Lower shell of a palm-sized quadcopter; it seats motors and cell. Datum: floor z = 0, body centre, camera toward -y.
- Motors: 6 x 12 mm cans at x, y = ±16, rear at z 7.5; leads rise 3.9 mm inward. Mark each motor's hand.
- X-shaped board: z 13.4 to 14.2, arm ends of 4.85 radius, a light at each.
- Upper shell: lugs 4.4 wide, 5.22 from each motor axis, z 14.2 to 14.9.
- Screws 1.2 x 5, from below at ±10.5, tips at z 17.4.
- Cell 18.5 x 16 x 7, top at z 10.4.
- Camera base 5 x 5, y -9.25 to -7.75, axis z 13.4; lens 4.6.
- Under the board: switch at x -9.5, 8.3 wide, 1.4 deep; charge socket at y 8.4, 4.8 wide, 1.9 deep.
- Guard collars grip diameters 7.6 (z 6.5 to 7.7) and 8.2 (z 8 to 10.1).
- Falls 1 m at 18 g. Sections fill from 0.9 mm. 200,000 a year.

Everything enters from above except screws and guards, so the shell is one open tray, injection moulded in ABS with 1 mm main walls and its parting line at the rim.

- Each motor cup clears the can by 0.1 mm, and three ribs grip it by 0.04 mm. The cup thins to 0.7 mm, the ledge under the charge socket to 0.75, and the camera barrel's mouth and the cheeks beside the camera to 0.8; all must prove that they fill.
- A 1.1 mm wide bar between the two feet backs the motor; the floor round it stays open for the leads.
- The cage is 19 x 16.8 mm inside, 0.25 and 0.4 mm clear of the cell on each side. Slots and four vents let air in.
- Loops at the arm tips take the lugs. Their openings are 4.8 mm wide and widen downward, so blades of the cavity can form them without slides.
- Screws bear on 1 mm of solid bulkhead.
- One or two pips under each cup tell the motor's hand.

CAD program (build123d, mm):

```python
"""Belly."""

import functools
import math
from build123d import *

MOTOR_PITCH = 32
REACH = MOTOR_PITCH / math.sqrt(2)
ARM_ANGLES = (315, 225, 135, 45)  # M1 front left, M2 front right, M3 rear right, M4 rear left
SPINS = (-1, 1, -1, 1)  # 1 is anticlockwise, seen from above
SEAM = 13.4  # the belly's rim and the flight board's underside
BOARD_T = 0.8
RIM = SEAM + BOARD_T  # the canopy's rim
BELLY_WALL = 1
DRAFT = 1.5
PLAY, CRUSH = 0.2, 0.04  # between two pieces that must not bind; how far a rib stands into what it grips
POD_R, NECK_R = 4.85, 1.5
KNUCKLE_R, KNUCKLE_HALF = 8, 4.25  # the swell of an arm before its pod
HOLLOW_AT, HOLLOW_R = 12.2, 8.75  # the sweep from one arm to the next
WAIST = 11  # from the centre to the middle of a side
WAIST_CORNER = (13.9, 4.15)  # along and across an arm
WAIST_END, WAIST_BLEND = 0.6, 0.8  # the round on that corner, and the blend into the arm
ARM_LEAN, WAIST_LEAN = 6.5, 3
LUG_HALF = 2.2
LUG_H = 0.7
TONGUE_HALF = 6
BARREL = [(-9.2, 3.55, 3.6), (-10.5, 3.55, 3.6), (-11.6, 3.5, 3.1), (-12.7, 3.38, 2.35), (-13.7, 3.25, 2)]
BARREL_BORE, BARREL_BLEND = 4.9, 0.4
SADDLE_W, SADDLE_L, CHEEK_L = 6.7, 2.2, 0.8
GLUE_GAP, POCKET_LEAD = 0.05, 0.3  # round the camera's base, and the chamfer that leads it in
ARM_FLOOR, ARM_BILGE = 10, 2.6
WAIST_FLOOR, WAIST_EDGE = 10.6, 0.4
CAGE_W, CAGE_L, CAGE_FLOOR, CAGE_CORNER, CAGE_EDGE = 21, 18.8, 2.4, 2, 0.9
SLOT_W, SLOT_PITCH, SLOT_TOP, SLOT_IN = 2.7, 7, 7.2, (2.9, 1.8)
VENT, VENT_PITCH = 3.6, 6.2
CUP_R, CUP_FLOOR = 3.8, 6.5
SEAT_R, SEAT_FROM, SEAT_TO = 4.1, 8, 10.1
CUP = [(CUP_R, CUP_FLOOR), (CUP_R + 0.03, SEAT_FROM - 0.3), (SEAT_R, SEAT_FROM), (SEAT_R + 0.03, SEAT_TO)]  # the two steps that a guard's collar grips
FOOT = [(0, 2.05, 3.6, 1.7), (1.5, 1.7, 3.9, 2.2), (7, 1.1, 4.5, 2.75), (12.9, 2.6, 4.62, 2.85)]  # z, inner and outer face, width
BAR_W = 1.1
CHANNEL_W, CHANNEL_REACH, CHANNEL_CORNER, CHANNEL_FLOOR = 4.3, 5.3, 1.6, 8.9
LOOP_IN, LOOP_OUT, LOOP_HALF, LOOP_TOP, LOOP_ROOT = 5.05, 6.1, 3.65, 16.8, 10.7
LOOP_ROOT_R, LOOP_RAMP_W, LOOP_RAMP_H = 3.75, 0.45, 0.9
LOOP_EDGE, LOOP_ROOT_BLEND = 0.4, 0.15
LOOP_WINDOW_HALF, LOOP_WINDOW_TOP = LUG_HALF + PLAY, RIM + LUG_H + 0.1
LED_NOTCH_W = 2.8
LED_NOTCH_DEEP = 1.05
SCREW_PITCH = 21
SCREW_AT = SCREW_PITCH / math.sqrt(2)
SCREW_SEAT = SEAM - BELLY_WALL
SCREW_HOLE = 1.5
COUNTERBORE = 2.6
BULKHEAD_T = 4.5
MOTOR_D, MOTOR_L, MOTOR_TOP = 6, 12, 19.5
MOTOR_REAR = MOTOR_TOP - MOTOR_L
MOTOR_SEAT_R = (MOTOR_D + PLAY) / 2
CUP_RIB_R, CUP_RIB_H = 0.5, 2.8
PIP_D = 0.6
PIP_H = 0.15
PIP_PITCH = 1
CELL_Z = CAGE_FLOOR + BELLY_WALL
SWITCH_H = 1.4
SWITCH_EARS_W = 8.3
CHARGE_W = 4.8
CHARGE_H = 1.9
CAMERA_BASE, CAMERA_FRONT, CAMERA_BACK = 5, -9.25, -7.75


def tan(degrees):
    return math.tan(math.radians(degrees))


def polar(radius, degrees):
    return radius * math.cos(math.radians(degrees)), radius * math.sin(math.radians(degrees))


def on_arms(along=0, z=0):
    """A place on each arm, with x pointing outward."""
    return [Rot(0, 0, angle) * Pos(along, 0, z) for angle in ARM_ANGLES]


def pips(hand):
    """Where the pips that tell a rotor's hand stand along their row."""
    return [0] if hand < 0 else [-PIP_PITCH / 2, PIP_PITCH / 2]


UP = (Align.CENTER, Align.CENTER, Align.MIN)
DOWN = (Align.CENTER, Align.CENTER, Align.MAX)
OUTWARD = (Align.MIN, Align.CENTER, Align.CENTER)


def four_sides(side):
    """The face inside four copies of a line that runs from one arm to the next."""
    return Face(Wire([edge.rotate(Axis.Z, angle) for angle in ARM_ANGLES for edge in side.edges()]))


def arm_plan(inset):
    """The X of arms and pods, as arcs that run into each other."""
    pod, hollow = Vector(REACH, 0), Vector(HOLLOW_AT, HOLLOW_AT)
    down = HOLLOW_AT - KNUCKLE_HALF + KNUCKLE_R
    knuckle = hollow + Vector(math.sqrt((HOLLOW_R + KNUCKLE_R) ** 2 - down**2), -down)
    near, far, apart = POD_R + NECK_R, KNUCKLE_R + NECK_R, (knuckle - pod).length
    turn = math.degrees(math.acos((near**2 + apart**2 - far**2) / (2 * near * apart)))
    neck = pod + (knuckle - pod).normalized().rotate(Axis.Z, -turn) * near
    a, b, c, middle = (centre + (toward - centre).normalized() * radius for centre, toward, radius in (
        (pod, neck, POD_R - inset), (knuckle, neck, KNUCKLE_R - inset), (hollow, knuckle, HOLLOW_R + inset), (hollow, Vector(), HOLLOW_R + inset)))
    with BuildLine() as side:
        ThreePointArc((a.X, -a.Y), (REACH + POD_R - inset, 0), a)
        RadiusArc(a, b, NECK_R + inset)
        RadiusArc(c, b, KNUCKLE_R - inset)
        ThreePointArc(c, middle, (c.Y, c.X))
        RadiusArc((b.Y, b.X), (c.Y, c.X), KNUCKLE_R - inset)
        RadiusArc((b.Y, b.X), (a.Y, a.X), NECK_R + inset)
    return four_sides(side.line)


def waist_plan(inset):
    """The four hollow sides between the arms."""
    along, across = WAIST_CORNER[0] - inset, WAIST_CORNER[1] - 0.85 * inset
    with BuildLine() as side:
        Line((along, -across), (along, across))
        ThreePointArc((along, across), polar(WAIST - inset, 45), (across, along))
    return four_sides(side.line)


def leaning(plan, inset, lean, rim, start, end):
    """A plan carried from one height to another, leaning in as it leaves the rim."""
    way = math.copysign(1, end - start)
    return Solid.make_loft([Pos(0, 0, z) * plan(inset + way * (z - rim) * tan(lean)).outer_wire() for z in (start, end)], ruled=True)


def tapered(width, length, corner, start, end, draft=DRAFT):
    """A block with round corners, of that size at start and narrower toward end."""
    with BuildPart() as block:
        for z, less in ((start, 0), (end, abs(end - start) * tan(draft))):
            with BuildSketch(Plane.XY.offset(z)):
                RectangleRounded(width - 2 * less, length - 2 * less, corner - less / 2)
        loft()
    return block.part


def turned(points, round_at=(), radius=0, arc=360):
    """A solid of revolution about z from its (r, z) corners, some of them rounded; an arc lies evenly about +x."""
    with BuildPart() as solid:
        with BuildSketch(Plane.XZ.rotated((0, 0, -arc / 2))) as profile:
            Polygon(*points, align=None)
            if round_at:
                fillet([profile.vertices().sort_by_distance(points[k])[0] for k in round_at], radius)
        revolve(axis=Axis.Z, revolution_arc=arc)
    return solid.part


def round_ends(waist, rim):
    """A waist with a round on the faces in which it ends at the arms; its rim, at that height, stays sharp."""
    ends = [face for face in waist.faces() if abs(abs(face.center().X) - abs(face.center().Y)) < 0.5 < abs(face.center().X)]
    return waist.fillet(WAIST_END, [edge for face in ends for edge in face.edges() if abs((edge @ 0.5).Z - rim) > 0.1])


def blended(body, features, radius, rim):
    """A body with features joined to it by a fillet, which runs out at the rim."""
    with BuildPart() as joined:
        add([body, *features])
        fillet([edge for edge in new_edges(body, *features, combined=joined.part) if abs((edge @ 0.5).Z - rim) > 0.1], radius)
    return joined.part


def barrel(rim, keep):
    """The camera barrel, squarish at its root and round at its mouth: what a shell has of it, over or under that height."""
    rays = [polar(1, 15 * k + 84) for k in range(24)]
    with BuildPart() as hood:
        for y, half, fullness in BARREL:
            with BuildSketch(Plane.XZ.offset(-y)):
                with BuildLine():
                    sizes = [half / (abs(a) ** fullness + abs(b) ** fullness) ** (1 / fullness) for a, b in rays]
                    Spline(*[(a * s, SEAM + b * s) for (a, b), s in zip(rays, sizes)], periodic=True)
                make_face()
        loft()
    return hood.part.split(Plane.XY.offset(rim), keep)


def lens_bore():
    with BuildPart() as bore:
        with BuildSketch(Plane.XZ.offset(-CAMERA_BACK)):
            with Locations((0, SEAM)):
                Circle(BARREL_BORE / 2)
        extrude(amount=CAMERA_BACK - BARREL[-1][0] + 0.5)
    return bore.part


def belly_body(inset):
    """Arms, waist and cage of the belly, inset from its skin."""
    with BuildPart() as arms:
        add(leaning(arm_plan, inset, ARM_LEAN, SEAM, SEAM + inset, ARM_FLOOR + inset))
        fillet(arms.faces().sort_by(Axis.Z)[0].edges(), ARM_BILGE - inset)
    with BuildPart() as cage:
        add(tapered(CAGE_W - 2 * inset, CAGE_L - 2 * inset, CAGE_CORNER - inset, CAGE_FLOOR + inset, WAIST_FLOOR + 0.4 + 2 * inset, -1))
        fillet(cage.faces().sort_by(Axis.Z)[0].edges(), max(CAGE_EDGE - inset, 0.3))
    return [arms.part, leaning(waist_plan, inset, WAIST_LEAN, SEAM, SEAM + inset, WAIST_FLOOR + inset), cage.part]


def wire_channel(inset, start, end):
    """The bulge on a cup's inner side in which the motor leads rise."""
    return Pos(-CHANNEL_REACH / 2 - 0.5, 0, 0) * tapered(CHANNEL_REACH - 1 - 2 * inset, CHANNEL_W - 2 * inset, CHANNEL_CORNER - inset, start, end, -DRAFT)


@functools.cache
def loop_window():
    """The opening under a loop's bar, which takes the canopy's lug."""
    high = LOOP_WINDOW_TOP - LOOP_ROOT + 1
    with BuildPart() as window:
        with BuildSketch(Plane.YZ):
            with Locations((0, LOOP_ROOT - 1)):
                Trapezoid(2 * (LOOP_WINDOW_HALF + high * tan(DRAFT)), high, 90 - DRAFT, align=(Align.CENTER, Align.MIN))
        extrude(amount=LOOP_OUT + 1)
    return window.part


@functools.cache
def end_loop():
    """The bumper at an arm's tip: a bar on two posts. A ramp of 25 degrees leads the canopy's lug in, and the lug's own slope lets it out again."""
    with BuildPart() as loop:
        add(turned([(LOOP_ROOT_R - 0.2, LOOP_ROOT), (LOOP_ROOT_R, LOOP_ROOT), (LOOP_OUT - 0.02, SEAM - 0.5), (LOOP_OUT, SEAM), (LOOP_OUT - 0.08, LOOP_TOP),
                    (LOOP_IN + LOOP_RAMP_W, LOOP_TOP), (LOOP_IN + 0.04, LOOP_TOP - LOOP_RAMP_H), (LOOP_IN, SEAM + LOOP_ROOT_BLEND),
                    (LOOP_IN - LOOP_ROOT_BLEND / 3, SEAM + LOOP_ROOT_BLEND / 3), (LOOP_IN - LOOP_ROOT_BLEND, SEAM), (LOOP_ROOT_R - 0.2, SEAM)], (4,), LOOP_EDGE, 160))
        with BuildSketch(Plane.YZ) as outline:
            half = [(LOOP_HALF - 0.5, LOOP_ROOT - 1), (LOOP_HALF, SEAM), (LOOP_HALF - 0.1, LOOP_TOP + 0.05)]
            Polygon(*half, *[(-y, z) for y, z in reversed(half)], align=None)
            fillet(outline.vertices().group_by(Axis.Y)[-1], 0.8)
        extrude(amount=LOOP_OUT + 1, mode=Mode.INTERSECT)
        add(loop_window(), mode=Mode.SUBTRACT)
    return loop.part


def belly_pod():
    """A motor cup with its two feet, the bar that backs the motor, the wire channel and the loop."""
    with BuildPart() as foot:
        for z, inner, outer, width in FOOT:
            with BuildSketch(Plane.XY.offset(z)):
                with Locations((0, (inner + outer) / 2)):
                    RectangleRounded(width, outer - inner, 0.47 * min(width, outer - inner, 1.9))
        loft(ruled=True)
        fillet(foot.faces().sort_by(Axis.Z)[0].edges(), 0.55)
    with BuildPart() as pod:
        add(turned([(0, CUP_FLOOR), *CUP, (POD_R - 0.35, SEAM - 0.9), (0, SEAM - 0.9)], (1,), 0.3))
        add(wire_channel(0, CHANNEL_FLOOR, ARM_FLOOR + 1.5))
        with Locations((0, 0, MOTOR_REAR)):
            Cone(MOTOR_D / 2 - 0.2, MOTOR_D / 2 - 0.25, 2, align=DOWN, mode=Mode.SUBTRACT)
        add(wire_channel(BELLY_WALL + 0.05, MOTOR_REAR, CUP_FLOOR - 1), mode=Mode.SUBTRACT)
        add(tapered(BAR_W, MOTOR_D - 1, 0.3, MOTOR_REAR + 0.2, CUP_FLOOR))
        with PolarLocations(0, 2):
            add(foot.part)
        add(end_loop())
    return pod.part


@functools.cache
def cage_slots():
    """The slots round the cage's lower edge."""
    with BuildPart() as slots:
        for turn, half, reach in ((0, CAGE_W / 2, SLOT_IN[0]), (90, CAGE_L / 2, SLOT_IN[1])):
            slot = tapered(reach + 2, SLOT_W + 0.1, 0.8, CAGE_FLOOR - 1, SLOT_TOP, 1)
            with PolarLocations(half + 1 - reach / 2, 2, turn):
                with GridLocations(0, SLOT_PITCH, 1, 2):
                    add(slot)
    return slots.part


@functools.cache
def belly_skin():
    pod, (arms, waist, cage) = belly_pod(), belly_body(0)
    waist = round_ends(waist, SEAM)
    waist = waist.fillet(WAIST_EDGE, waist.faces().sort_by(Axis.Z)[0].edges())
    forms = [blended(arms, [waist], WAIST_BLEND, SEAM), barrel(SEAM, Keep.BOTTOM), cage]
    with BuildPart() as skin:
        add(forms)
        root = lambda at: abs(at.X) < TONGUE_HALF - 1.5 and at.Y < -CAGE_L / 2 - 0.5 and at.Z < SEAM - 0.1
        fillet([edge for edge in new_edges(*forms, combined=skin.part) if root(edge @ 0.5)], BARREL_BLEND)
        with Locations(*on_arms(REACH)):
            add(pod)
        with Locations(*[place * Pos(0, y) for place, spin in zip(on_arms(REACH, CUP_FLOOR + 0.1), SPINS) for y in pips(spin)]):
            Cone(PIP_D / 2 - 0.05, PIP_D / 2, PIP_H + 0.1, align=DOWN)
        with Locations(*on_arms(SCREW_AT, SCREW_SEAT)):
            Cone(COUNTERBORE / 2 + 0.05, COUNTERBORE / 2, 4, align=DOWN, mode=Mode.SUBTRACT)
        add(cage_slots(), mode=Mode.SUBTRACT)
    return skin.part


def camera_pocket():
    """The seat that the camera's base is glued into"""
    with BuildPart() as pocket:
        for z, out in ((SEAM - CAMERA_BASE / 2, GLUE_GAP), (SEAM - 2 * POCKET_LEAD, GLUE_GAP + 0.03), (SEAM, GLUE_GAP + POCKET_LEAD)):
            with BuildSketch(Plane.XY.offset(z)):
                with Locations((0, (CAMERA_FRONT + CAMERA_BACK) / 2)):
                    Rectangle(CAMERA_BASE + 2 * out, CAMERA_BACK - CAMERA_FRONT + 2 * out)
        loft(ruled=True)
    return pocket.part


@functools.cache
def belly_room():
    """The belly's inside, with the openings that run out at its rim and floor."""
    rib = turned([(0, -0.1), (CUP_RIB_R, -0.1), (CUP_RIB_R - 0.03, CUP_RIB_H), (CUP_RIB_R / 2, CUP_RIB_H + 0.6), (0, CUP_RIB_H + 0.6)])
    with BuildPart() as pod:
        with Locations((0, 0, SEAM - LED_NOTCH_DEEP)):  # the arm's light shines out here
            Cylinder(POD_R + 0.02, LED_NOTCH_DEEP, align=UP)
        Box(POD_R + 1, LED_NOTCH_W, 50, align=OUTWARD, mode=Mode.INTERSECT)
        add(turned([(0, MOTOR_REAR), (MOTOR_SEAT_R, MOTOR_REAR), (MOTOR_SEAT_R + 0.08, SEAM), (0, SEAM)]))
        add(wire_channel(BELLY_WALL - 0.05, MOTOR_REAR, SEAM))
        with Locations((0, 0, MOTOR_REAR)), PolarLocations(MOTOR_D / 2 + CUP_RIB_R - CRUSH, 3):  # ribs that centre and grip the can
            add(rib, mode=Mode.SUBTRACT)
    with BuildPart() as room:
        add(belly_body(BELLY_WALL))
        with Locations(*on_arms(REACH)):
            add(pod.part)
        with Locations(*on_arms(SCREW_AT)):  # bulkheads that the screws bear on
            add(tapered(BULKHEAD_T, 2 * KNUCKLE_HALF, 1.2, SEAM, ARM_FLOOR, -DRAFT), mode=Mode.SUBTRACT)
        with Locations(*on_arms(SCREW_AT, SCREW_SEAT)):
            Cylinder(SCREW_HOLE / 2, 1.2, align=UP)
        with Locations((0, CAMERA_FRONT - PLAY + (CHEEK_L - SADDLE_L) / 2, 0)):  # a saddle before the camera's base, with a cheek on either side
            add(tapered(SADDLE_W, SADDLE_L + CHEEK_L, 0.4, SEAM, ARM_FLOOR, -0.6), mode=Mode.SUBTRACT)
        add([lens_bore(), camera_pocket()])
        with Locations((-WAIST, 0, 0)):  # the switch
            add(tapered(4, SWITCH_EARS_W + PLAY, 0.3, SEAM - SWITCH_H - PLAY, SEAM, -3))
        with Locations((0, WAIST, 0)):  # the charge socket
            add(tapered(CHARGE_W + 2 * PLAY, 6, 0.3, SEAM - CHARGE_H - 0.15, SEAM, -3))
        with GridLocations(VENT_PITCH, VENT_PITCH, 2, 2):
            add(tapered(VENT, VENT, 1.1, CAGE_FLOOR, CELL_Z + 0.5, -3))
    return room.part


with BuildPart() as belly:
    add(belly_skin())
    add(belly_room(), mode=Mode.SUBTRACT)

result = belly.part
```
